The wheeled base of a therapy machine is a welded T. This part is its stem: it runs forward under the patient's chair to a single castor. Distances are from the front face of the cross tube that it butts against.

- Cross tube: 40 mm high. Both undersides are 105 mm above the floor, and both tops lie in one plane.
- Castor: M12 stem, 20 mm long, at 543 mm, held by a nut 10.8 mm high and 18 mm across flats. The nut must be reachable with a spanner.
- Ballast plate on top: M8 screws at 183 and 393 mm, driven from above.
- A cover slopes down over the front. Its inside is 52 mm above this part's underside at 520 mm, and 28 mm at 560 mm.
- Load: up to 550 N upward at the castor.
- Indoors, wet-mopped floors.
- 200 a year.

The part is a beam with one load near its tip, and it must weld flush to a 40 mm high tube. I saw it from 80 × 40 × 6 rectangular tube in S235, 560 mm long on the underside. Taking the whole length as a cantilever, 550 N × 543 mm is 299 N m. On about 14,000 mm³ that gives 21 MPa, so strength is no issue. The 6 mm wall is there for the ballast's M8 threads, which get nearly five turns in it.

The front end is cut at 45°. A square end would stand 40 mm high where the cover leaves 28. The cut also opens the tube above the castor's 12.5 mm hole, so the nut sits on the lower wall in reach of a spanner. That wall still runs just past the nut's corners. The rear end is square for the weld. Powder coating follows welding.

CAD program (build123d, mm):

```python
"""Base spine. The cross tube's front face is at x = -73, and the underside at z = 0."""

import math
from build123d import *

TIP_X = 470
LEG_X = -113
FRAME_W, FRAME_H, FRAME_WALL, FRAME_MITRE, FRAME_END, STEM_HOLE = 80, 40, 6, 45, 17, 12.5  # a T of rectangular tube, mitred over the nut of the tongue's castor
SPINE_X = LEG_X + FRAME_W / 2
SPINE_BOLTS = (110, 320)
UP = (0, 0, 1)
DOWN = (0, 0, -1)
BELOW = (Align.CENTER, Align.CENTER, Align.MAX)


def tan(degrees):
    return math.tan(math.radians(degrees))


def at(x, y, z, out=UP, along=None):
    """A place on a face, its z pointing out of the material."""
    return Location(Plane((x, y, z), x_dir=along, z_dir=out))


def outline(corners, plane=Plane.XY, inset=0):
    """A sketch through corners (u, v) or (u, v, radius)."""
    points = [corner[:2] for corner in corners]
    if sum(a[0] * b[1] - a[1] * b[0] for a, b in zip(points, points[1:] + points[:1])) < 0:
        points.reverse()
    with BuildSketch(plane) as sketch:
        Polygon(*points, align=None)
        for u, v, *radius in corners:
            if radius:
                fillet(sketch.vertices().sort_by_distance((u, v, 0))[0], radius[0])
        if inset:
            offset(amount=-inset)
    return sketch.sketch


def drill(places, d, depth, lead=0):
    with Locations(*places):
        Cylinder(d / 2, depth, align=BELOW, mode=Mode.SUBTRACT)
        if lead:
            Cone(d / 2, d / 2 + lead, lead, align=BELOW, mode=Mode.SUBTRACT)


def frame_tube(width, wall, start, end, mitre=0):
    """A tube along x, cut square at its start."""
    with BuildSketch(Plane.YZ.offset(start)) as section, Locations((0, FRAME_H / 2)):
        RectangleRounded(width, FRAME_H, 1.5 * wall)
        RectangleRounded(width - 2 * wall, FRAME_H - 2 * wall, 0.5 * wall, mode=Mode.SUBTRACT)
    extrude(section.sketch, end - start)
    if mitre:
        extrude(outline([(end, 0), (end, FRAME_H), (end - FRAME_H * tan(mitre), FRAME_H)], Plane.XZ), width, both=True, mode=Mode.SUBTRACT)


with BuildPart() as part:
    frame_tube(FRAME_W, FRAME_WALL, SPINE_X, TIP_X + FRAME_END, FRAME_MITRE)
    drill([at(TIP_X, 0, 0, DOWN)], STEM_HOLE, FRAME_WALL)
    drill([at(x, 0, FRAME_H) for x in SPINE_BOLTS], 8, FRAME_WALL)

result = part.part
```
